Two AA cells lie side by side, pointing opposite ways, in a toy's plastic battery bay. This piece joins them in series at one end. Distances are in mm from the middle of the bay's length, and heights are from its floor.

- Cells: 49.2 to 50.5 long, axes 15.2 apart and 7.15 high. They float between sprung contacts at both ends, which stand alike. One presents a 5.1 mm button, the other a flat end.
- End wall at 29.4. The bay is 31 wide, and its door closes at 14.7 high.
- Two slots in the 2.2 thick floor, one under each cell's axis, 4.2 wide and reaching from 28.0 to 29.2.
- A cross rib, 6.5 high, from 26.0 to 27.6, is there to stop an overpressed spring.
- It must keep contact when the toy is kicked, and hold in the slots without screws or solder.
- Made at 100,000 a year.

Spring, conductor and fastening can all come from one strip: phosphor bronze, 0.3 mm thick, stamped in a progressive die and nickel plated against corrosion.

A plate 27.2 mm wide stands between the end wall and the rib. From its top edge two leaves, 6 mm wide, fold over through 160 degrees and slant down toward the cells. Their tips are about 6 mm high, which meets the 5.1 mm button as well as the flat end.

Free, the tips stand 24.15 mm from the middle. With the same at the far end, the shortest cell presses each leaf by 24.6 - 24.15 = 0.45 mm and the longest by 1.1 mm. Pushed further, a leaf lands on the rib after about 1.5 mm, before it takes a large set.

Below each leaf the plate is cut into two prongs with barbs. They run 9.5 mm up into the plate, which makes them long enough to close as they enter the slot and spring out under the floor.

The part in FreeCAD (millimetres):

```python
"""Battery bridge. X = 0 is the plate's back, 29.2 from the middle of the bay, and X runs toward the middle; Z = 0 is the bay's floor."""

import math

import FreeCAD as App
import Part
from FreeCAD import Vector

WALL = 2.2
PLAY = 0.2
CELL_PITCH = 15.2
STRIP_T, CONTACT_W, CONTACT_H, TAIL_W, TAIL_L, PRONG_W, PRONG_ROOT = 0.3, 12, 13, 4, 6, 1.3, 9.5
LEAF_W = 6
LEAF_L = 8
LEAF_R = 0.9
LEAF_BEND = 160
TAIL = [(TAIL_W / 2, PRONG_ROOT), (TAIL_W / 2, -WALL - PLAY), (TAIL_W / 2 + 0.5, -WALL - PLAY),
        (TAIL_W / 2 - 0.2, -TAIL_L), (TAIL_W / 2 - PRONG_W, -TAIL_L), (TAIL_W / 2 - PRONG_W, PRONG_ROOT)]


def contact_plate(cells):
    """The flat of a battery contact below its leaves: a plate with a tail of two barbed spring prongs for each cell."""
    width = CONTACT_W + (cells - 1) * CELL_PITCH
    window_w = TAIL_W + 2 * PRONG_W
    plate = Part.makeBox(STRIP_T, width, CONTACT_H - 1, Vector(0, -width / 2, 0))
    leaf_root = Part.makeBox(STRIP_T, LEAF_W, CONTACT_H, Vector(0, -LEAF_W / 2, 0))
    window = Part.makeBox(STRIP_T, window_w, PRONG_ROOT, Vector(0, -window_w / 2, 0))
    outline = Part.makePolygon([Vector(0, y, z) for y, z in TAIL + TAIL[:1]])
    prong = Part.Face(outline).extrude(Vector(STRIP_T, 0, 0))
    prongs = prong.fuse(prong.mirror(Vector(0, 0, 0), Vector(0, 1, 0)))
    for i in range(cells):
        offset = Vector(0, (i - (cells - 1) / 2) * CELL_PITCH, 0)
        plate = plate.fuse(leaf_root.translated(offset)).cut(window.translated(offset)).fuse(prongs.translated(offset))
    return plate


def bend_point(radius, angle, along=0):
    """A point of the hairpin at an angle round its bend, then along the straight leaf that leaves it there."""
    a = math.radians(angle)
    return Vector(LEAF_R + STRIP_T + radius * math.cos(a) + along * math.sin(a),
                  -LEAF_W / 2,
                  CONTACT_H + radius * math.sin(a) - along * math.cos(a))


cells = 2

# each hairpin leaf is drawn as it stands free, with no cell against it
end = 180 - LEAF_BEND
middle = 180 - LEAF_BEND / 2
outer = LEAF_R + STRIP_T
outer_root = Vector(0, -LEAF_W / 2, CONTACT_H)
inner_root = Vector(STRIP_T, -LEAF_W / 2, CONTACT_H)
profile = Part.Wire([
    Part.Arc(outer_root, bend_point(outer, middle), bend_point(outer, end)).toShape(),
    Part.LineSegment(bend_point(outer, end), bend_point(outer, end, LEAF_L)).toShape(),
    Part.LineSegment(bend_point(outer, end, LEAF_L), bend_point(LEAF_R, end, LEAF_L)).toShape(),
    Part.LineSegment(bend_point(LEAF_R, end, LEAF_L), bend_point(LEAF_R, end)).toShape(),
    Part.Arc(bend_point(LEAF_R, end), bend_point(LEAF_R, middle), inner_root).toShape(),
    Part.LineSegment(inner_root, outer_root).toShape(),
])
hairpin = Part.Face(profile).extrude(Vector(0, LEAF_W, 0))

strip = contact_plate(cells)
for i in range(cells):
    strip = strip.fuse(hairpin.translated(Vector(0, (i - (cells - 1) / 2) * CELL_PITCH, 0)))

result = strip.removeSplitter()
Part.show(result)
```
